The rotor of a disposable adhesive mixer is changed by hand several times a shift. Design the lasting part that joins it to its drive shaft. Distances count down from the end of the nose where resin and hardener emerge.

The shaft ends in an M3 thread, from 1.3 to 6.2 mm, and a 2.2 mm dog point down to 7.5 mm. The rotor's flat top, 8 mm across, is at 9.5 mm. Its socket takes a coarse thread, 5 mm by 1.25 pitch, and is 12 mm deep, plain for the first 3 mm. The tube around them narrows from 13.6 mm bore at 2.2 mm to 12.2 mm at 9.5 mm, and both liquids must pass.

The drive turns with up to 0.4 N m, in the direction that tightens both threads. Flow pulls the rotor down with 114 N. Solvent and adhesive wet everything. 600 a year.

The drive tightens both joints, so plain threads are enough and no pin or key has to be cleaned. I turn the part from 303, which stands the solvent.

The head is 8 mm in diameter, the same as the rotor, and leaves a 2.1 mm gap to the tube at its narrowest. Its top starts 2 mm below the nose and is coned from 4 to 8 mm, so it spreads the liquids instead of blocking them. The M3 socket has a flat floor, on which the dog point seats.

The worm is 11 mm long, the lower 8.5 mm of it threaded, and screws in until the shoulder lands on the rotor. A relief under the shoulder lets it close fully. At the 3.4 mm root, 0.4 N m gives 16 × 400 / (π × 3.4³) = 52 MPa. Two flats, 7 mm across and 3.5 mm long below the cone, hold the mandrel while a spent rotor is twisted off.

CAD program (CadQuery, mm):

```python
"""Drive mandrel. z points up, and the end of the nose is at z = -41.
The mandrel's coarse thread screws into the rotor (the mixing element) as far as the shoulder, and the drive tightens it. The pull of the flow, 114 N at most, runs straight down the axis.
A spent element is twisted off with the mandrel held by its flats; a mixer that has set hard is twisted off with the drive shaft held by its coupling to the motor, and takes the mandrel with it."""

import cadquery as cq

SHAFT_END = -48.5
MANDREL_D, MANDREL_TOP, MANDREL_CONE, MANDREL_AF, MANDREL_FLAT_L = 8, -43, 2, 7, 5.5
WORM_D = 5
WORM_L = 11
WORM_ROOT = 3.4
WORM_RELIEF = 2.5
WORM_POINT = 2
ELEMENT_TOP = -50.5

# shaft thread: bore diameter, major diameter, length
SOCKET_D, SOCKET_THREAD_D, SOCKET_THREAD_L = 2.5, 3, 4.7
MANDREL_END = ELEMENT_TOP - WORM_L
MANDREL_HEAD = [(MANDREL_D, MANDREL_TOP - MANDREL_CONE), (MANDREL_D - 2 * MANDREL_CONE, MANDREL_TOP)]
MANDREL_WORM = [
    (WORM_ROOT, MANDREL_END),
    (WORM_D, MANDREL_END + WORM_POINT),
    (WORM_D, ELEMENT_TOP - WORM_RELIEF),
    (WORM_ROOT, ELEMENT_TOP - WORM_RELIEF),
    (WORM_ROOT, ELEMENT_TOP),
    (MANDREL_D, ELEMENT_TOP),
]


def lathe_section(outline):
    """Half a section about z, from corners (diameter, z)."""
    return cq.Workplane("XZ").polyline([(d / 2, z) for d, z in outline]).close()


top = cq.Workplane("XY", origin=(0, 0, MANDREL_TOP))
flat_y = (MANDREL_AF + MANDREL_D) / 2

mandrel = (
    lathe_section([(0, MANDREL_END), *MANDREL_WORM, *MANDREL_HEAD, (0, MANDREL_TOP)])
    .revolve(360, (0, 0, 0), (0, 1, 0))
    # flats
    .copyWorkplane(top)
    .pushPoints([(0, flat_y), (0, -flat_y)])
    .rect(2 * MANDREL_D, MANDREL_D)
    .cutBlind(-MANDREL_FLAT_L)
    # shaft thread
    .copyWorkplane(top)
    .cboreHole(SOCKET_D, SOCKET_THREAD_D, SOCKET_THREAD_L, MANDREL_TOP - SHAFT_END)
)

result = mandrel
```
